Sixty glass tubes stand in a lift-out rack, and this is the floor they stand on. Dimensions are from the rack's centre.

- Tubes: 15 mm across with hemispherical ends, 37 g each when full, in 5 columns at 20 and 12 rows at 21.5.
- Each tube end must centre itself and must not touch the flat base plate on which this piece lies.
- Four posts, 8 across with M3 threads, stand on it at 30 to each side and 131 to front and rear. When the rack is carried, they bear the whole load.
- Under each post is a coned foot, 14 across at the front and 23 at the rear, held by a countersunk M3 screw that passes up through this piece into the post. Feet and screw heads sink into seats in the base plate.
- A second rack stands beside it, centres 103 apart. Stop pins begin 139 behind the centre.
- Spilt acetonitrile, methanol and dilute acid, and regular washing.
- Two per machine: 600 a year.

Solvent, acid and washing call for stainless steel, and a flat sheet full of holes calls for a laser. I use 1.2 mm 304, polished and passivated, 101 x 276 mm with 4 mm corners. That leaves 2 mm to the next rack and 1 mm to the stop pins.

Each tube sits in a 6 mm hole. A 7.5 mm ball in it dips 7.5 - √(7.5² - 3²) = 0.63 mm below the top, so it centres itself and still ends 0.57 mm above the base. Four 3.4 mm holes take the posts' screws.

On the base the sheet lies flat. Carried, it spans 262 mm with 60 x 0.037 x 9.81 = 22 N on it. Across a row of holes 71 mm of width remain, and the stress is 720 / 17 = 42 MPa. It sags by about 2 mm, which does no harm to the tubes; thicker sheet would make the rack heavier.

CAD program (OpenSCAD, mm):

```openscad
// Bottom deck.

$fn = 96;

SHEET = 1.2;
CLEAR_3 = 3.4;
COLUMNS = 5;
ROWS = 12;
COLUMN_PITCH = 20;
ROW_PITCH = 21.5;
RACK_W = 101;
RACK_L = 276;
RACK_CORNER = 4;
SEAT_HOLE = 6;
POSTS = [for (y = [-131, 131], x = [-30, 30]) [x, y]];

// A deck's blank, with all four corners rounded.
module deck_outline(hole) {
    difference() {
        offset(r = RACK_CORNER)
            square([RACK_W - 2 * RACK_CORNER, RACK_L - 2 * RACK_CORNER], center = true);

        for (i = [0 : COLUMNS - 1], j = [0 : ROWS - 1])
            translate([(i - (COLUMNS - 1) / 2) * COLUMN_PITCH, (j - (ROWS - 1) / 2) * ROW_PITCH])
                circle(d = hole);

        for (p = POSTS)
            translate(p)
                circle(d = CLEAR_3);
    }
}

linear_extrude(SHEET)
    deck_outline(SEAT_HOLE);
```
